The right hip drive of a worn walking device lies against the wearer's clothed thigh. Its inner side needs a smooth cover. Datum: hip axis and the drive's inner face; x runs down the thigh, y across it to the front, depth toward the wearer.

- Drive: rounded about the axis at radius 59, 118 wide, ending at x = 190.
- A 4 mm plate lies on the inner face from x = 120 onward.
- The knee's cover telescopes inside this one: 126.4 wide, corner radius 9.7, its face at depth 6.2. It needs 0.6 all round at every thigh length; its end slides between x = 116 and x = 216.
- The outer half cover, 130.6 wide, meets this one 2 mm outward of the inner face. The pair ends at x = 222.
- M5 threads in the drive at (62, 48) and (62, -48). The second carries a seat sling on a fixed 10 mm sleeve, 14 long, which must take no load from the cover.
- Knocks and hand pressure only.
- 40 a year; tooling is not affordable.

Forty a year without tooling means printing, and PA12 powder gives a tough 1.5 mm wall. The telescoping cover sets the depth: its face at 6.2, plus 0.6 of play and the wall, puts my outer face at 8.3 mm. The result is a shallow tray, 130.6 wide, closed round the joint and open at the far end. Its edges are rounded at 11.8 mm, concentric with the knee cover's 9.7.

At (62, 48) an 11 mm boss reaches down to the drive, so the M5 screw clamps solid material and does not dent the wall. At (62, -48) the boss grows to 14 mm, with a 10.4 mm hole. The sling's sleeve passes through with 0.2 mm all round and stands on the drive itself, so the cover stays out of the load.

Two raised folds, 2.5 high, run round the last 26 mm.

The model, in FreeCAD:

```python
"""Right inner cover. Z points away from the wearer, so the brief's depths are negative z here."""

import math

import FreeCAD as App
import Part
from FreeCAD import Vector

BOTH = (1, -1)
CLEAR = {3: 3.4, 4: 4.5, 5: 5.5, 6: 6.6, 8: 8.4}
DRIVE_T = 60
COVER_X, COVER_Y = 62, 48
COVER_SPOTS = [(COVER_X, way * COVER_Y) for way in BOTH]
COVER_T, COVER_GAP = 1.5, 0.6
LOWER_COVER = (72.4, 126.4, 9.7)                            # width, depth, corner radius
UPPER_COVER = tuple(size + k * (COVER_T + COVER_GAP) for size, k in zip(LOWER_COVER, (2, 2, 1)))
COVER_OUT = (UPPER_COVER[0] - DRIVE_T) / 2
UPPER_END = 222
BAND_L = 26
SEAM_Z = 2
SLEEVE_D = 10


def rounds(spot, diameter, z0, z1):
    return Part.makeCylinder(diameter / 2, z1 - z0, Vector(spot[0], spot[1], z0))


def cover_section(sizes, x, grow=0):
    width, depth, radius = sizes
    corners = []
    for start, y_way, z_way in ((0, 1, 1), (90, -1, 1), (180, -1, -1), (270, 1, -1)):
        middle = Vector(x, y_way * (depth / 2 - radius), DRIVE_T / 2 + z_way * (width / 2 - radius))
        points = []
        for angle in (start, start + 45, start + 90):
            a = math.radians(angle)
            points.append(middle + Vector(0, math.cos(a), math.sin(a)) * (radius + grow))
        corners.append(Part.Arc(*points))
    edges = []
    for arc, following in zip(corners, corners[1:] + corners[:1]):
        edges += [arc.toShape(), Part.makeLine(arc.EndPoint, following.StartPoint)]
    return Part.Wire(edges)


def cover_body(sizes, end, grow=0):
    """A flat sleeve that is closed round the joint."""
    width, depth, radius = sizes
    r = depth / 2 + grow
    z = DRIVE_T / 2 - width / 2 - grow
    outline = Part.Wire([
        Part.Arc(Vector(0, r, z), Vector(-r, 0, z), Vector(0, -r, z)).toShape(),
        Part.makeLine(Vector(0, -r, z), Vector(end, -r, z)),
        Part.makeLine(Vector(end, -r, z), Vector(end, r, z)),
        Part.makeLine(Vector(end, r, z), Vector(0, r, z)),
    ])
    body = Part.Face(outline).extrude(Vector(0, 0, width + 2 * grow))
    rims = [e for e in body.Edges if e.BoundBox.ZLength < 1e-3 and e.CenterOfMass.x < end - 1]
    return body.makeFillet(radius + grow, rims)


folds = []
for x in (UPPER_END - BAND_L, UPPER_END - BAND_L / 2):      # the two folds of the band at mid-thigh
    sections = [cover_section(UPPER_COVER, x + step, grow) for step, grow in ((0, -0.5), (4, 2.5), (9, 2.5), (BAND_L / 2, -0.5))]
    folds.append(Part.makeLoft(sections, True, True))

cover = cover_body(UPPER_COVER, UPPER_END).multiFuse(folds).removeSplitter()
cover = cover.cut(cover_body(UPPER_COVER, UPPER_END + 5, -COVER_T))
cover = cover.common(Part.makeBox(400, 200, 100, Vector(-100, -100, SEAM_Z - 100)))

bosses = (11, SLEEVE_D + 4)
holes = (CLEAR[5], SLEEVE_D + 0.4)
cover = cover.multiFuse([rounds(spot, d, 1 - COVER_OUT, 0) for spot, d in zip(COVER_SPOTS, bosses)])
for spot, d in zip(COVER_SPOTS, holes):
    cover = cover.cut(rounds(spot, d, -COVER_OUT, 0))

result = cover.removeSplitter()
Part.show(result)
```
